In a drone's ball release, a servo crank draws a sliding pin out of a fork. This link connects crank and pin.

- Its two pivots are 20 mm apart.
- Both are stainless shoulder screws, 3.96 mm in diameter and 2.2 mm long under the head. The link must turn freely on them.
- The crank's pivot swings through 80° on an 11 mm radius.
- If the pin jams, the stalled servo loads the link with about 190 N, in push or pull.
- It gets no regular oiling and works in damp, with extinguishing powder about.
- One for each of four balls, so 600 a year.

With no regular oiling, the link itself should be the bearing. Phosphor bronze runs well on stainless shoulders and doesn't rust, so no separate bushes are needed.

I laser-cut it from 2 mm sheet. That leaves 0.2 mm of end play on the 2.2 mm shoulders. The cut edge would be too rough for a pivot, so both eyes are drilled and reamed to 4 mm in a jig, which also sets the 20 mm between them.

The outline is a plain slot shape, 8 mm wide and 28 mm long. Beside each hole (8 - 4) x 2 = 8 mm² remains, so a jammed pin gives 190 / 8 = 24 MPa. Pressure on the shoulder is also about 24 MPa, and only at stall. The straight sides keep the full 8 mm between the eyes, so the link won't buckle when it pushes the pin home.

The model, in CadQuery:

```python
"""Hook link."""

import cadquery as cq

LINK_L, LINK_T, LINK_EYE, PIVOT_D = 20, 2, 8, 4

result = (
    cq.Workplane("XY")
    .center(LINK_L / 2, 0)
    .slot2D(LINK_L + LINK_EYE, LINK_EYE)
    .rarray(LINK_L, 1, 2, 1)
    .circle(PIVOT_D / 2)
    .extrude(LINK_T)
)
```
